- Holds the battery of a prosthetic forearm on the end of the limb socket, and carries a small supply board. 80 a year.
- Datum: centre of the socket's flat foot; z points to the wrist, x along the foot.
- Foot: 28 x 10 mm with round ends, and two 2.3 mm pilot holes, 8.5 mm deep, at x = ±9.
- Battery: two round cells side by side, 37 x 19 x 67 mm, 95 g, standing upright. Its leads leave a flat side 55 mm above its lower end. Peel-off tape keeps it from sliding out when the arm hangs.
- Supply board: 33 x 23 x 1.2 mm, upright along one flat side of the battery, lower edge at z = 0. Holes for 2 x 8 mm tapping screws at x = ±7, z = 3.2. Solder joints on its back need 1 mm of air.
- The arm is swung and knocked all day. The battery must come out for service.

The cradle has to grip a light pack sideways and take two sets of screws. At 80 a year I print it in PA12 by laser sintering, with no mould.

It is a cup of the battery's own outline, 41 x 23 mm outside, with 0.3 mm of play all round and a 1.7 mm wall. At 42 mm high it holds the lower 35.5 mm of the pack, over half its length, and leaves the leads free. A chamfer at the mouth guides the pack in.

The floor is 6.5 mm thick for two reasons. The foot screws' heads sink 4.5 mm into it and stay clear of the battery, with 2 mm left under them. The board's screws, at z = 3.2, run into solid floor and can't touch a cell.

Three 5 mm feet hold the board 1.2 mm off the wall, which clears its solder joints. The third, without a screw, supports its upper half.

CAD program (OpenSCAD, mm):

```openscad
// Battery cradle.

$fn = 96;
eps = 0.01;

BATTERY = [37, 19, 67];
CRADLE_FLOOR = 6.5;
CRADLE_HIGH = 42;
CRADLE_SCREW_X = 9;
CRADLE_SEAT = 2;
SUPPLY_BOARD = [33, 23, 1.2];
SUPPLY_SCREW = [7, 3.2];
SUPPLY_STANDOFF = 1.2;
RIM_CHAMFER = 0.6;

// Upright slot, its sides leaning out by flare over the height
module slot(length, width, height, flare = 0) {
    hull()
        for (side = [-1, 1])
            translate([side * (length - width) / 2, 0, 0])
                cylinder(r1 = width / 2, r2 = width / 2 + flare, h = height);
}

module battery_pocket() {
    length = BATTERY[0] + 0.6;
    width = BATTERY[1] + 0.6;

    translate([0, 0, CRADLE_FLOOR])
        slot(length, width, CRADLE_HIGH - CRADLE_FLOOR + eps);

    // chamfer around the mouth
    translate([0, 0, CRADLE_HIGH - RIM_CHAMFER - eps])
        slot(length - 2 * eps, width - 2 * eps,
             RIM_CHAMFER + 2 * eps, RIM_CHAMFER + 2 * eps);
}

module counterbore_hole() {
    translate([0, 0, -eps])
        cylinder(r = 1.7, h = CRADLE_FLOOR + 2 * eps);
    translate([0, 0, CRADLE_SEAT])
        cylinder(r = 3.1, h = CRADLE_FLOOR - CRADLE_SEAT + eps);
}

// Face of the supply board's feet, z pointing out of the cradle
module on_supply() {
    translate([0, -(BATTERY[1] / 2 + 2 + SUPPLY_STANDOFF), 0])
        rotate([90, 0, 0])
            children();
}

screws = [for (side = [-1, 1]) [side * SUPPLY_SCREW[0], SUPPLY_SCREW[1]]];

difference() {
    union() {
        difference() {
            slot(BATTERY[0] + 4, BATTERY[1] + 4, CRADLE_HIGH);
            battery_pocket();
            for (side = [-1, 1])
                translate([side * CRADLE_SCREW_X, 0, 0])
                    counterbore_hole();
        }

        // feet of the supply board
        on_supply()
            for (at = concat(screws, [[0, SUPPLY_BOARD[1] - 4]]))
                translate([at[0], at[1], -SUPPLY_STANDOFF - 0.5])
                    cylinder(r = 2.5, h = SUPPLY_STANDOFF + 0.5);
    }

    on_supply()
        for (at = screws)
            translate([at[0], at[1], -7.2])
                cylinder(d = 1.6, h = 7.2 + eps);
}
```
